A UAV's fin is built in two pieces, and this is the upper one. Datum: y aft from the boom's rear end, z up from its axis, x across.

The lower piece ends flat at z 190. With the rudder, the section there runs from y 328 to 654 and is 35 mm thick; the lower piece itself ends near y 572. Its 4 mm top plate has an opening 14 mm wide from y 375 to 530, with 6.5 mm corners. Continue the swept outline to a top below z 450.

The rudder turns behind you on a 4 mm rod, which is put in from above. The hinge line passes y 579 at z 190 and y 644 at z 385. The rudder ends just below z 385, and its nose radius shrinks from 9.3 to 8 mm. Your piece carries its upper bearing, for which the rudder's top has a 10 mm recess round the rod; its floor lies 8.5 mm down the hinge line from z 385.

Air loads are 66 N sideways on the tip and about 13 N from the rudder. One shape must fit both fins: 60 a year.

Since one shape must serve left and right, the tip is symmetrical about its middle plane. It is hollow and swept, with a round cove for the rudder, so I sinter it in PA12 with 1.3 mm walls and paint it.

A 4 mm plate round its foot gives the glue a broad face. From it a hollow spigot reaches 10 mm down into the opening below, with 0.2 mm of room all round and a 1.5 mm wall. The side load acts some 0.11 m up and the rudder's 0.19 m up, so they bend the joint with 66 × 0.11 + 13 × 0.19 = 9.7 N m. The spigot alone would see about 4 MPa.

The cove clears the rudder's nose by 1.2 mm. At its upper end a 9 mm boss reaches down into the rudder and forms the bearing's upper face. A 4.2 mm hole runs through it and out at the top, so the rod can be dropped in.

CAD program (CadQuery, mm):

```python
"""Fin tip."""

import cadquery as cq
from math import cos, hypot, pi, radians, sin, sqrt

EDGE = 1.5  # half the trailing edge
HINGE_D = 4
FIN_WALL, FIN_SPLIT = 1.3, 190  # the fin's tip is a piece of its own, to fit the printer
FIN_SPIGOT = (375, 530)  # y
RUDDER_SWEEP, RUDDER_Z, RUDDER_Y = 18.5, (-58, 385), 496
RUDDER_R = (11, 8)
FIN_ROWS = [
    (0, 35, 0, -35, 70, 1),
    (40, 35.5, 45, -38, 70.5, 1),
    (80, 38, 100, -46, 70, 1),
    (120, 42, 160, -62, 65, 0.95),
    (158, 49, 225, -84, 57, 0.85),
    (190, 60, 295, -112, 52, 0.72),
    (215, 73, 370, -136, 47, 0.58),
    (234, 85, 445, -147, 44, 0.45),
    (249, 96, 510, -141, 42, 0.33),
    (261, 106, 548, -110, 41, 0.22),
    (272, 117, 573, -52, 40, 0.12),
    (284, 130, 597, 20, 39, 0.05),
    (298, 148, 622, 95, 38, 0),
    (318, 176, 643, 158, 36, 0),
    (350, 222, 664, 222, 34, 0),
    (395, 286, 686, 286, 31, 0),
    (440, 350, 707, 350, 27, 0),
    (472, 395, 722, 396, 24, 0),
    (490, 412, 730, 420, 20, 0),
    (512, 420, 734, 432, 10, 0),
]


def spline(points):
    return cq.Edge.makeSpline(points, parameters=list(range(len(points))))


def loop(*runs):
    """A closed outline: a spline through each run of points, and straight lines between the runs."""
    edges = []
    for run, after in zip(runs, runs[1:] + runs[:1]):
        edges.append(spline(run))
        edges.append(cq.Edge.makeLine(run[-1], after[0]))
    return cq.Wire.assembleEdges(edges)


def foil(u, thickness, way, roundness=0.0):
    """Height of the upper (way 1) or lower (-1) face of a NACA four-digit section at the fraction u of its chord."""
    naca = 5 * (0.2969 * sqrt(u) - 0.126 * u - 0.3516 * u**2 + 0.2843 * u**3 - 0.1036 * u**4)
    half = thickness * (naca + roundness * (sqrt(max(u * (1 - u), 0)) - naca))
    return way * (half + EDGE * (1 - 0.9 * roundness) * u**2)


def foil_section(nose, tail, up, thickness, roundness=0.0, wall=0.0, steps=16):
    """A whole section from nose to tail, thickness in mm along up; with wall, the room inside it."""
    chord, along = (tail - nose).Length, (tail - nose).normalized()

    def height(u, way):
        return foil(u, thickness, way, roundness)

    def inside(u, way):
        slope = (height(u + 1e-4, way) - height(u - 1e-4, way)) / (2e-4 * chord)
        return height(u, way) - way * wall * hypot(1, slope)

    def run(first, last, face, way):
        spots = [first + (last - first) * (1 - cos(pi * k / steps)) / 2 for k in range(steps + 1)]
        return [nose + along * (u * chord) + up * face(u, way) for u in spots]

    if not wall:
        return loop(run(0, 1, height, 1)[::-1] + run(0, 1, height, -1)[1:])
    roomy = [k / 1000 for k in range(1, 1000) if inside(k / 1000, 1) - inside(k / 1000, -1) > 2 + 0.15 * thickness]
    return loop(run(roomy[0], roomy[-1], inside, 1)[::-1], run(roomy[0], roomy[-1], inside, -1))


def fin_body(wall=0.0):
    rows = FIN_ROWS[1:-2] if wall else FIN_ROWS
    sections = [
        foil_section(cq.Vector(0, y0, z0), cq.Vector(0, y1, z1), cq.Vector(1, 0, 0), thickness, roundness, wall * (1 + 0.8 * roundness))
        for y0, z0, y1, z1, thickness, roundness in rows
    ]
    return cq.Workplane(obj=cq.Solid.makeLoft(sections))


RUDDER_UP = cq.Vector(0, sin(radians(RUDDER_SWEEP)), cos(radians(RUDDER_SWEEP)))
RUDDER_LENGTH = (RUDDER_Z[1] - RUDDER_Z[0]) / RUDDER_UP.z  # on the hinge line
HINGE = cq.Plane(origin=(0, RUDDER_Y, RUDDER_Z[0]), xDir=(1, 0, 0), normal=RUDDER_UP)  # Z up the hinge line, Y aft
THRUST = 4


def rudder_radius(z):
    return RUDDER_R[0] + (RUDDER_R[1] - RUDDER_R[0]) * z / RUDDER_LENGTH


def behind(y):
    """All of the fin aft of y from the hinge line."""
    return cq.Workplane(HINGE).center(0, y).box(120, 200 - y, 600, centered=(True, False, False))


def fin_deck(z0, z1):
    return cq.Workplane("XY", origin=(0, -10, z0)).box(120, 910, z1 - z0, centered=(True, False, False))


def spigot(margin, z, height):
    y0, y1 = FIN_SPIGOT
    return (
        cq.Workplane("XY", origin=(0, (y0 + y1) / 2, z))
        .rect(14 + 2 * margin, y1 - y0 + 2 * margin)
        .extrude(height)
        .edges("|Z")
        .fillet(6.5 + margin)
    )


# the room inside the fin, closed at the split but for the spigot's opening
room = (
    fin_body(FIN_WALL)
    .cut(behind(-16))
    .cut(fin_deck(FIN_SPLIT - 4, FIN_SPLIT + 4).cut(spigot(0, FIN_SPLIT - 10, 20)))
)

# the cove for the rudder, with the upper boss that the rudder turns against
cone = cq.Solid.makeCone(
    rudder_radius(0) + 1.2,
    rudder_radius(RUDDER_LENGTH + 20) + 1.2,
    RUDDER_LENGTH + 20,
    HINGE.origin,
    HINGE.zDir,
)
boss = cq.Workplane(HINGE).workplane(offset=RUDDER_LENGTH - THRUST - 2).circle(9 / 2).extrude(20)
cove = behind(-7).union(cq.Workplane(obj=cone)).intersect(fin_deck(*RUDDER_Z)).cut(boss)

rod = cq.Workplane(HINGE).circle((HINGE_D + 0.2) / 2).extrude(600)

tip = fin_body().intersect(fin_deck(FIN_SPLIT, 500)).cut(room).cut(cove).cut(rod)
for margin, top, depth in ((1.5, FIN_SPLIT + 2, 2), (-0.2, FIN_SPLIT, 10)):
    tip = tip.union(spigot(margin, top - depth, depth).cut(spigot(-1.7, top - depth, depth)))

result = tip
```
